The ankle shaft of a powered leg ends in a ball bearing just under the gear case's face. A cap has to hold the bearing on the shaft and close the hole. All depths are below the case's outer face.
- Bearing: 17 × 30 × 7 mm, outer face at 1.6 mm. Its inner ring is 21.2 mm across outside and turns with the shaft. The outer ring stands still.
- Shaft: ends at 1.8 mm, with an M4 thread on its axis.
- Case: a 26.5 mm hole above the bearing.
- The cap swings with the foot, through 70° in all, and must touch neither the case nor the outer ring.
- Trousers brush over it, so it may stand at most 3 mm proud.
- Ten a year.

The cap must press on the inner ring alone. A 20 mm land does this, staying within the ring's 21.2 mm. The shaft ends 0.2 mm short of the bearing's face, so the screw clamps the ring and not the shaft's end.

Beyond the land the underside steps back by 0.6 mm to clear the outer ring. The rim is 26 mm across and runs in the 26.5 mm hole. That 0.25 mm gap keeps out coarse dirt without rubbing.

One countersunk M4 screw on the axis holds it, with its head sunk in the crown. The crown is 2 mm proud and slopes down to the rim, so cloth slides over it. The cap is turned from 7075 bar and parted off in one chucking, which keeps land and rim concentric.

CAD program (CadQuery, mm):

```python
"""Ankle cap."""

import cadquery as cq

LIP = 1.6
PILOT = 20

ANKLE_CAP = [(8, 2), (11.5, 1.2), (13, 0.2), (13, -1), (PILOT / 2, -1), (PILOT / 2, -LIP)]
outside = ANKLE_CAP

d = 4

# Clearance hole for an ISO 10642 screw
result = (
    cq.Workplane("XZ")
    .polyline([(0, outside[0][1]), *outside, (0, outside[-1][1])])
    .close()
    .revolve(360, (0, 0), (0, 1))
    .faces(">Z")
    .workplane(origin=(0, 0, 0))
    .cskHole(1.1 * d, 2.24 * d, 90)
)
```
